A robot's wrist nods in a fork. One side has the drive; on the other, this part is the fixed pivot, and the hand's cables run through it. Origin: the outer face of that fork cheek, positive inward, mm.

- Fork cheek: 12 thick, bore Ø38, four M3 threads on 47 in the outer face.
- Ball bearing 25 × 37 × 7 in the wrist, lying from 13 to 20. Only its inner ring may be touched.
- Cables: a rubber liner that fits a 19 mm hole, pushed in from outside.
- Radial load up to 350 N; the wrist nods ±120°.
- It goes in last, from outside.
- 400 a year.

Between a 25 mm bearing and a 19 mm cable hole only 3 mm of wall is left, and the journal has to keep its size. I turn it from C45 and blacken it. Strength is no problem: 350 N at 3.5 mm from the shoulder on a 25/19 ring gives 350 × 3.5 / 1,022 = 1.2 MPa.

A flange of 55 by 3 lies on the fork's outside and takes the four screws. A Ø38 pilot fills the bore to a depth of 11.5. Then comes a collar of 28, 1.5 long, which meets the bearing's inner ring at 13 and stays off the outer one. The journal is 7 long, as wide as the bearing.

Pilot and journal are turned in one chucking, so the pivot runs true to the fork. Lead-in chamfers help it slide in from outside, and both mouths of the bore are chamfered for the cables.

CAD program (CadQuery, mm):

```python
"""Wrist stub."""

import cadquery as cq

LEAD = 0.5  # lead-in of bores and spigots
CLEAR = {3: 3.4, 4: 4.5, 5: 5.5, 6: 6.6}
J5_BEARING = (25, 37, 7)
FORE_HALF = 46
STUB_FLANGE, STUB_PILOT, STUB_PCD, STUB_BORE = 55, 38, 47, 19
WRIST_HALF = 33

SLIP = 0.015
STUB_THICK, STUB_STEP = 3, FORE_HALF - WRIST_HALF
STUB_TOP = STUB_STEP + J5_BEARING[2]

bore, flange, pilot, journal = STUB_BORE / 2, STUB_FLANGE / 2, STUB_PILOT / 2 - SLIP, J5_BEARING[0] / 2

# half section (radius, level), with its chamfers
STUB_SECTION = [
    (bore, -STUB_THICK + 1.5),
    (bore + 1.5, -STUB_THICK),
    (flange - LEAD, -STUB_THICK),
    (flange, -STUB_THICK + LEAD),
    (flange, 0),
    (pilot, 0),
    (pilot, STUB_STEP - 1.5 - LEAD),
    (pilot - LEAD, STUB_STEP - 1.5),
    (journal + 1.5, STUB_STEP - 1.5),
    (journal + 1.5, STUB_STEP),
    (journal, STUB_STEP),
    (journal, STUB_TOP - LEAD),
    (journal - LEAD, STUB_TOP),
    (bore + 1, STUB_TOP),
    (bore, STUB_TOP - 1),
]

blank = cq.Workplane("XZ").polyline(STUB_SECTION).close().revolve(360, (0, 0), (0, 1))

# flange holes
result = (
    blank.faces("<Z")
    .workplane(origin=(0, 0, 0))
    .polarArray(STUB_PCD / 2, 45, 360, 4)
    .hole(CLEAR[3])
)
```
